- The table of a large printer weighs 1.7 t when loaded and runs at 470 mm/s. At each end of its travel a rubber buffer catches it. This part holds one buffer.
- The buffer is 50 mm across and 47 long, with a stud M12 x 20. It pushes along its axis with up to 21 kN, an estimate still to be tested.
- The part stands on a steel ledge, which is the datum. The buffer's axis lies 55 above it, parallel to the travel.
- Across the travel, that axis is 26 from the ledge's free edge and 25 from a shoulder 20 high.
- The buffer's seat faces the table, and the ledge goes on for 53 behind it.
- Plastic chips and oil fall here.
- Two per machine, 40 a year.

The buffer pushes 55 above the ledge, so the block is a short cantilever, and its foot decides the size.

It is sawn from S235 flat bar, which welds well to the ledge: 40 wide, 45 long in the direction of the push and 80 high. At the foot the push gives 21000 x 55 / (40 x 45² / 6) = 86 N/mm², against a yield of 225 at this thickness.

The width of 40 leaves 6 to the ledge's free edge, for a weld, and 5 to the shoulder. No torch reaches the bottom of that gap, 5 wide and 20 deep, so the block is welded on its other three sides only. The length leaves 8 of ledge behind the block for the weld there. The welds in front and behind, fillets with a throat of 5, carry the push by themselves: 21000 x 55 / (5 x 40 x 45) = 128 N/mm² in bending and 21000 / (2 x 5 x 40) = 53 in shear, together 139, against 208 for fillets on S235.

The block rises 25 above the buffer's axis, as far as the buffer's own radius, so the rubber is backed up to its top.

The hole is tapped M12 and 24 deep, so the 20 stud can't touch its floor before the buffer seats. Behind it 21 of solid steel remain.

CAD program (OpenSCAD, mm):

```openscad
// Table stop block, drawn lying on its back.
// The origin is the middle of the buffer's seat; z points out along the buffer,
// and x points down to the foot, which stands on the ledge at x = 55.

$fn = 96;

eps = 0.01;

// Table buffer
stud = 12;
block = [40, 45, 80];  // the block that carries it, wide, long and high
axis = 55;             // over that block's foot
BUFFER_TAP_L = 24;

wide = block[0];
long = block[1];
high = block[2];

difference() {
    translate([axis - high, -wide / 2, -long])
        cube([high, wide, long]);
    translate([0, 0, -BUFFER_TAP_L])
        cylinder(d = stud, h = BUFFER_TAP_L + eps);
}
```
